Structural arm that carries a needle carriage front to back; 60 a year, splashes. Datum: the screw's axis at the root plate's face; x right, y rearward, z up. A tip cap closes the arm at y −367.

- Root: M3 at x ±7, z 14.6 and −16; 3 mm dowels at x 0, same heights.
- Tip cap: M3 at x ±7, z −19; dowels at x 0, z 12 and −28. Its plug closes the end of the blade's slot: x from 11.2, z from 10.7, in to y −361.2.
- Rail: 12 mm, 305 long, on plane x −8, z −18, from y −353; M3 holes at 25 pitch.
- The carriage's nut boss runs at x ≥ −10.5, z −9.5 to 11.25. Its 3 mm blade leaves to the right, up to z 14.25. The nut, 21 mm across, enters from the root; its screws, at x ±7.5, are driven from the tip.
- Home switch: M3 at x 3, y −16, z −20.5 and −28.5; lead to the root.
- A cover closes right side and underside.

Load: 5 N sideways at the tip, 130 N in a stall.

The carriage has to leave on the right, so the arm is a channel open to that side. I mill it from solid 6061-T6: rail seat and room for the screw come from one side in one set-up, so they stay parallel. It is then anodised.

The web is 7 mm thick behind the rail, enough for blind M3 threads, and 3.5 mm where the nut boss runs, which leaves that boss 1 mm. A 3 mm roof covers the blade's slot, and a 3 mm floor takes the cover's four M2.5 screws. The ends keep walls, 10 mm thick at the root and 13 mm at the tip, for dowels and screws.

Sideways stiffness is the lower one, with I about 24 600 mm⁴. The 5 N pull bends the tip 0.05 mm. A 130 N stall gives 130 × 367 × 22.5 / 24 600 = 44 MPa at the root.

The root end is open for the nut, and a gate 12 mm high at the tip lets a straight driver reach its screws. A notch takes the switch's lead.

The model, in build123d:

```python
"""Arm beam."""

from build123d import *

RIGHT = (1, 0, 0)
REAR = (0, 1, 0)
FRONT = (0, -1, 0)
DOWN = (0, 0, -1)
CUT = Mode.SUBTRACT
PITCH = {2.5: 0.45, 3: 0.5, 4: 0.7, 5: 0.8, 6: 1, 14: 1}
MGN12 = dict(rail=12, high=8, pitch=25, wide=27, top=13, under=3, across=20)
SWITCH_PITCH = 8
PIN_DEPTH = 5.6
COVER = 2
ARM_W, ARM_LOW, ARM_HIGH, ARM_L = 30, -37, 18, 367
ARM_SLOT, ARM_FLOOR, ARM_OPEN, ARM_ENDS = (10.5, 15), -32, 11, (13, 10)
ARM_WEB, ARM_PAD, ARM_STEP, ARM_CORNER = -11.5, -8, -11, 4.2
ARM_SCREWS, ARM_DOWELS = [(x, z) for x in (-7, 7) for z in (14.6, -16)], [(0, 14.6), (0, -16)]
ARM_COVER_SCREWS, TIP_DOWELS, TIP_GATE = [(3, y) for y in (-340, -240, -140, -40)], [(0, 12), (0, -28)], 12
Y_SCREW_D = 6
Y_RAIL_Y = -200.5
Y_RAIL_Z = -18
Y_RAIL_SCREWS = [(Y_RAIL_Y + MGN12["pitch"] * (i - 5.5), Y_RAIL_Z) for i in (0, 2, 4, 6, 8, 9, 11)]
Y_SWITCH = (3, -16, -24.5)
Y_PEDESTAL = (-29, -17.5)
Y_LEAD_NOTCH = (-30, -21)
Y_NUT = dict(bore=Y_SCREW_D, body=10, length=14, flange=21, thick=6, holes=15)
TIP_PLUG = 6
TIP_SCREWS = [(-7, -19), (7, -19)]
EDGE = 1


def spots(way, level, points=((0, 0),)):
    """Places on the face at that level which looks along way; points give the other two coordinates, in the order x, y, z."""
    axis = [abs(v) for v in way].index(1)
    return [Plane((*p[:axis], level, *p[axis:]), x_dir=REAR if axis == 0 else RIGHT, z_dir=way).location for p in points]


def spot(way, level, u=0, v=0):
    return spots(way, level, [(u, v)])[0]


def block(x, y, z, mode=Mode.ADD):
    with Locations((x[0], y[0], z[0])):
        Box(x[1] - x[0], y[1] - y[0], z[1] - z[0], align=Align.MIN, mode=mode)


def span(u, v, radius=0, mode=Mode.ADD):
    """A rectangle of a sketch, between limits."""
    with Locations(((u[0] + u[1]) / 2, (v[0] + v[1]) / 2)):
        if radius:
            RectangleRounded(u[1] - u[0], v[1] - v[0], radius, mode=mode)
        else:
            Rectangle(u[1] - u[0], v[1] - v[0], mode=mode)


def outline(points, mode=Mode.ADD):
    turn = sum(a[0] * b[1] - a[1] * b[0] for a, b in zip(points, points[1:] + points[:1]))
    Polygon(*(points if turn > 0 else points[::-1]), align=None, mode=mode)


def round_off(sketch, corners, radius):
    fillet([sketch.vertices().sort_by_distance(c)[0] for c in corners], radius)


def both(width):
    return -width / 2, width / 2


def hole(places, d, depth):
    with Locations(*places):
        Cylinder(d / 2, depth, align=(Align.CENTER, Align.CENTER, Align.MAX), mode=CUT)


def tapped(places, size, grip):
    """A blind thread for a screw that enters by grip, with its run-out and core hole."""
    thread = round(grip + 1.6 * PITCH[size], 1)
    hole(places, size, thread)
    hole(places, size - PITCH[size], round(thread + 1.6 * PITCH[size], 1))


def switch_screws(switch, level=0):
    return [switch * Pos(0, y, level) for y in both(SWITCH_PITCH)]


Y_SWITCH_PLACE = spot(RIGHT, *Y_SWITCH) * Rot(0, 0, 180)

half, tip, root, top = ARM_W / 2, ARM_ENDS[0] - ARM_L, -ARM_ENDS[1], ARM_SLOT[1]
gate = Y_NUT["flange"] / 2 + 0.5
with BuildPart() as beam:
    block((-half, ARM_OPEN), (-ARM_L, 0), (ARM_LOW + COVER, ARM_HIGH))
    block((ARM_OPEN, half), (TIP_PLUG - ARM_L, 0), (top, ARM_HIGH))
    chamfer(beam.edges().filter_by(Axis.Y).group_by(Axis.X)[0], 1.5)
    chamfer(beam.edges().filter_by(Axis.Y).group_by(Axis.X)[-1].sort_by(Axis.Z)[-1], EDGE)
    with BuildSketch(Plane.YZ.offset(Y_SWITCH[0])):  # the room for guide and screw
        span((tip, root), (ARM_FLOOR, top), ARM_CORNER)
        span((root - ARM_CORNER, 1), Y_LEAD_NOTCH)
    extrude(amount=ARM_W, mode=CUT)
    with BuildSketch(Plane.YZ.offset(ARM_PAD)) as floor:  # rail seat, round the home switch's pedestal
        corners = [(tip, top), (tip, ARM_FLOOR), (Y_PEDESTAL[0], ARM_FLOOR), Y_PEDESTAL, (root, Y_PEDESTAL[1]), (root, top)]
        outline(corners)
        round_off(floor, corners[:3] + corners[4:], ARM_CORNER)
    extrude(amount=ARM_W, mode=CUT)
    with BuildSketch(Plane.YZ.offset(ARM_WEB)) as way:  # the nut's way: open at the root, and at the tip for a straight driver to the nut's screws
        corners = [(root, top), (tip, top), (tip, ARM_STEP), (1, ARM_STEP), (1, gate), (root, gate)]
        outline(corners)
        round_off(way, corners[:3], ARM_CORNER - 0.3)
        span((-ARM_L - 1, tip), both(TIP_GATE))
        span((root - 2, 10), Y_LEAD_NOTCH, ARM_CORNER)  # the home switch's lead is laid in from the side
    extrude(amount=ARM_W, mode=CUT)
    tapped(spots(RIGHT, ARM_PAD, Y_RAIL_SCREWS), 3, 4.5)
    tapped(switch_screws(Y_SWITCH_PLACE), 3, 6)
    tapped(spots(REAR, 0, ARM_SCREWS), 3, 6.2)
    hole(spots(REAR, 0, ARM_DOWELS) + spots(FRONT, -ARM_L, TIP_DOWELS), 3, PIN_DEPTH)
    tapped(spots(FRONT, -ARM_L, TIP_SCREWS), 3, 8.5)
    hole(spots(DOWN, ARM_LOW + COVER, ARM_COVER_SCREWS), 2.5, ARM_FLOOR - ARM_LOW - COVER)

result = beam.part
```
